On each base rail of a robotic tilt table, two upright cheeks form a horn that carries a lift link. A gas spring that helps the lift is anchored just behind the horn. This part ties the cheeks together and backs up the anchor.

- The cheeks' inner faces are 30 mm apart and stand on the rail's flat top, which is the datum for heights.
- The anchor is a 6 mm plate. It meets this part's rear face on the centre line, from the rail up to 57 mm.
- The gas spring's eye is 49 mm above the rail. It pushes the anchor toward this part with about 1 kN.
- Indoor use, wiped with disinfectant.
- 200 a year.

The part is a small bridge: the anchor pushes on its middle and the cheeks hold its two edges. A flat 30 x 100 mm plate does that, laser-cut from 3 mm S235, which welds readily to its neighbours.

If the push spreads over the anchor's 57 mm, the bending moment is 1,000 x 30 / 4 = 7,500 Nmm. On a section modulus of 57 x 3² / 6 = 85.5 mm³ that gives 88 MPa. A 2 mm plate would see 197 MPa, too near the 235 MPa yield for a weld that is loaded at every lift.

The 30 mm width fills the gap between the cheeks. The 100 mm height carries the side welds 43 mm past the top of the anchor, where the push is highest. There are no holes or bends.

The model, in CadQuery:

```python
"""Horn back."""

import cadquery as cq

RAIL_W = 40
WALL = 3
CHEEK_T = 5

half = RAIL_W / 2 - CHEEK_T

result = cq.Workplane("XY").box(2 * half, WALL, 100, centered=False).translate((-half, -WALL, 0))
```
